This is the turbine wheel of a submerged pool cleaner: a 3 mm water jet of up to 2.5 N strikes it at a tangent, 38 mm from the axis and in its middle plane, and should turn it at about 280 rpm, always the same way: anticlockwise, seen from the cross pin's side. Along the axis from that plane, a 6 mm shaft passes through, a 2.5 x 12 mm cross pin in the shaft stands at +12.5 mm, and 10 mm spacers wait at ±15.25 mm; the drum round it is 96 mm in bore and 25 mm wide at the rim, widening to 32 mm near the shaft. Yearly need is 30,000, and nothing but pool water lubricates it.

Acetal is right for a part that runs wet: it hardly swells, and it needs no grease where the hub touches the spacers, which turn with it. Moulding gives the blades and hub in one shot.

The rotor is 90 mm across, which leaves 3 mm to the drum. A 2.5 mm disc at one side carries twelve blades, 19.5 mm wide, so the jet lands well inside their width. Each blade is bowed, with its hollow side to the jet. Blades standing on one disc, with 1 degree of draft, leave the mould without slides.

The hub is 30 mm long, which leaves a gap of 0.25 mm to each spacer. Only the gap away from the pin is end play, as the floor of the pin's slot, at +11.25 mm, already touches the pin. Its bore is 6.2 mm in the middle and opens slightly to both ends for the core pins.

A 2.7 mm slot across one hub end drops over the cross pin. The torque is 2.5 N × 38 mm = 95 N·mm, or about 10 N on each end of the pin.

CAD program (CadQuery, mm):

```python
"""Rotor."""

import cadquery as cq

DRAFT = 1
SHAFT_D = 6
PIN_X = 12.5
PIN_D = 2.5
ROTOR_R = 45
ROTOR_HUB = 15
BLADES = 12


def turned(outline):
    """An (r, z) outline revolved about z."""
    return cq.Workplane("XZ").polyline(outline).close().revolve(360, (0, 0, 0), (0, 1, 0))


r = SHAFT_D / 2 + 0.1
rotor = turned([(r, -4), (r + 0.11, -ROTOR_HUB), (5.8, -ROTOR_HUB), (6, -11), (ROTOR_R, -11), (ROTOR_R, -8.5), (6.2, -8.5), (5.9, ROTOR_HUB), (r + 0.11, ROTOR_HUB), (r, 4)])

blade = (
    cq.Workplane("XY", origin=(0, 0, -8.5))
    .moveTo(18, 0)
    .threePointArc((31, 3.5), (ROTOR_R - 1.5, 0))
    .wire()
    .offset2D(2.2 / 2)
    .extrude(19.5, taper=DRAFT)
)
for i in range(BLADES):
    rotor = rotor.union(blade.rotate((0, 0, 0), (0, 0, 1), i * 360 / BLADES))

# takes the cross pin
rotor = rotor.cut(cq.Workplane("XY", origin=(0, 0, PIN_X + 1)).box(PIN_D + 0.2, 20, PIN_D + 2))

result = rotor
```
